- Job: in a DN 200 vacuum gate valve, this plate carries two plates down, lying between them. When they halt, it goes on 10.2 mm and drives balls that spread them.
- Datum: centre between the guide rollers, middle plane; z up.
- Drive links: pin at (0, 128), in a bush 10 mm outside.
- Rollers: four bearings, 24 mm across and 8 wide, at (±101.7, ±92.5), each on a 1 mm collar. Housing walls lie 12.7 mm either side.
- Balls: 24 touching pairs, 7 mm, on a 172 mm circle centred at (0, 10.2), at 7.5, 22.5, 35, 46, 57 and 82° from horizontal in each quarter.
- Plates: 7.9 mm apart at first, joined by 8 mm studs at (±31, ±65) and (±69, ±26). Three 7.6 mm screw heads stand between them at z −101.5, x 0 and ±12.
- Load: at 1.6 bar the balls push it up with 0.6 kN.
- 1e-10 mbar, dry, 250 °C; 40,000 cycles.
- 400 a year.

The carriage must push both balls of each pair squarely and still slide between the plates. At 7.6 mm thick it has 0.15 mm of play on each side and reaches 0.3 mm past the ball centres. The retaining holes are 7.1 mm.

It is 316L, laser-cut, with faces, ball holes and seats milled.

- The stud slots are 10 mm wide and 21.7 mm long, which leaves 2.5 mm free after the drive's 10.2.
- The roller ears are milled down to 4.3 mm. On the full thickness a roller would reach 3.8 + 1 + 8 = 12.8 mm from the middle, and the wall is at 12.7.
- A notch 42 mm wide and 4.5 mm deep clears the screw heads. Without it the lower edge would run 1.5 mm into them.
- The link's eye has 5 mm of metal round the bush. At 600 N the bush presses on it with 600 / (10 × 7.6) = 8 MPa.
- A 106 mm window, where nothing bears, saves about 0.5 kg.

The model, in build123d:

```python
"""Carriage, drawn lying flat: y here is up in the valve, and z runs through the thickness from one face,
with the middle plane at 3.8. The rollers sit on the side of z = 7.6, where their ears are milled down to z = 4.3."""

from math import acos, atan2, cos, degrees, dist, radians, sin, sqrt
from build123d import *

FLANGE_D = 254
PORT_Z = FLANGE_D / 2
BODY_W = 240
BAR_T = 7.94
INSIDE_X = BODY_W / 2 - BAR_T
TRACK_DEEP = 2
TRACK_SLACK = 0.4
DRIVE_X = 40
PIVOT, LEVER_L, CRANK_L, CRANK_ANGLE, LONG_LINK, SHORT_LINK = (75, 521), 176, 39, 39, 110.2, 42
LEVER_EYE_R = 9
BUSH_D = 10
SPRING_STUDS = [(x, y) for x in (-31, 31) for y in (-65, 65)]
GUIDE_STUDS = [(x, y) for x in (-69, 69) for y in (-26, 26)]
STUD_D = 8
BALL_D = 7
BALL_CIRCLE = 172
BALL_ANGLES = (7.5, 22.5, 35, 46, 57, 82)
SPARE_RUN = 1.5
CARRIAGE_D, CARRIAGE_T, CARRIAGE_WINDOW, CARRIAGE_EDGE, CARRIAGE_NOTCH = 190, 7.6, 106, 89, (42, 4.5)
LUG_Z, EAR_R, EAR_T = 128, 9, 4.3
ROLLER_D = 24
ROLLER_Z = 92.5
AXLE_SHANK = 7
ROLLER_X = INSIDE_X + TRACK_DEEP - TRACK_SLACK - ROLLER_D / 2
ROLLERS = [(x, z) for x in (-ROLLER_X, ROLLER_X) for z in (-ROLLER_Z, ROLLER_Z)]


def polar(centre, radius, angle):
    return centre[0] + radius * cos(radians(angle)), centre[1] + radius * sin(radians(angle))


def heading(a, b):
    return degrees(atan2(b[1] - a[1], b[0] - a[0]))


def linkage(angle):
    """The pins (x, z) at the stem's eye, the crank, the lever's tip and the carriage's lug."""
    crank, tip = polar(PIVOT, CRANK_L, angle - CRANK_ANGLE), polar(PIVOT, LEVER_L, angle)
    eye = DRIVE_X, crank[1] + sqrt(SHORT_LINK**2 - (crank[0] - DRIVE_X) ** 2)
    return eye, crank, tip, (0, tip[1] - sqrt(LONG_LINK**2 - tip[0] ** 2))


DEAD_CENTRE = 180 + degrees(acos(PIVOT[0] / (LEVER_L + LONG_LINK)))
OVERRUN = PORT_Z + LUG_Z - linkage(DEAD_CENTRE)[3][1]  # the carriage goes on this far after the gate has halted
BALLS = [polar((0, OVERRUN), BALL_CIRCLE / 2, side + way * a) for side in (0, 180) for way in (1, -1) for a in BALL_ANGLES]  # centred on the gate when it is locked


def kinks(sketch):
    """The corners of a sketch at which its edges are not tangent."""
    ways = lambda v: [e.tangent_at(t) for e in sketch.edges() for t in (0, 1) if (e @ t - v.center()).length < 1e-4]
    return [v for v in sketch.vertices() if len(w := ways(v)) == 2 and w[0].cross(w[1]).length > 0.05]


def taper(a, ra, b, rb):
    """A face round two circles."""
    way, lean = heading(a, b), degrees(acos((ra - rb) / dist(a, b)))
    with BuildSketch() as face:
        Polygon(polar(a, ra, way - lean), polar(b, rb, way - lean), polar(b, rb, way + lean), polar(a, ra, way + lean), align=None)
        for centre, radius in ((a, ra), (b, rb)):
            with Locations(centre):
                Circle(radius)
    return face.sketch


beam = CARRIAGE_EDGE - EAR_R
with BuildPart() as carriage:
    with BuildSketch() as outline:
        with Locations((0, OVERRUN)):
            Circle(CARRIAGE_D / 2)
        with GridLocations(0, 2 * beam, 1, 2):
            SlotCenterToCenter(2 * ROLLER_X, 2 * EAR_R)
        with GridLocations(2 * ROLLER_X, beam + ROLLER_Z, 2, 2):
            SlotCenterToCenter(ROLLER_Z - beam, 2 * EAR_R, rotation=90)
        add(taper((0, beam - EAR_R), 3 * EAR_R, (0, LUG_Z), LEVER_EYE_R + 1))
        with Locations((0, -CARRIAGE_EDGE)):  # clears the screw heads between the plates
            Rectangle(CARRIAGE_NOTCH[0], 2 * CARRIAGE_NOTCH[1], mode=Mode.SUBTRACT)
        fillet(kinks(outline.sketch), 2)
        with Locations((0, (OVERRUN + SPARE_RUN) / 2)):
            Circle(CARRIAGE_WINDOW / 2, mode=Mode.SUBTRACT)
        with Locations(*[(x, y + (OVERRUN + SPARE_RUN) / 2) for x, y in SPRING_STUDS + GUIDE_STUDS]):
            SlotCenterToCenter(OVERRUN + SPARE_RUN, STUD_D + 2, rotation=90, mode=Mode.SUBTRACT)
    extrude(amount=CARRIAGE_T)
    with Locations(*BALLS):  # ball retainers
        Hole(BALL_D / 2 + 0.05)
    with Locations((0, LUG_Z)):
        Hole(BUSH_D / 2)
    with Locations(*[(x, y, CARRIAGE_T) for x, y in ROLLERS]):
        CounterBoreHole(AXLE_SHANK / 2, ROLLER_D / 2 + 1.5, CARRIAGE_T - EAR_T)

result = carriage.part
```
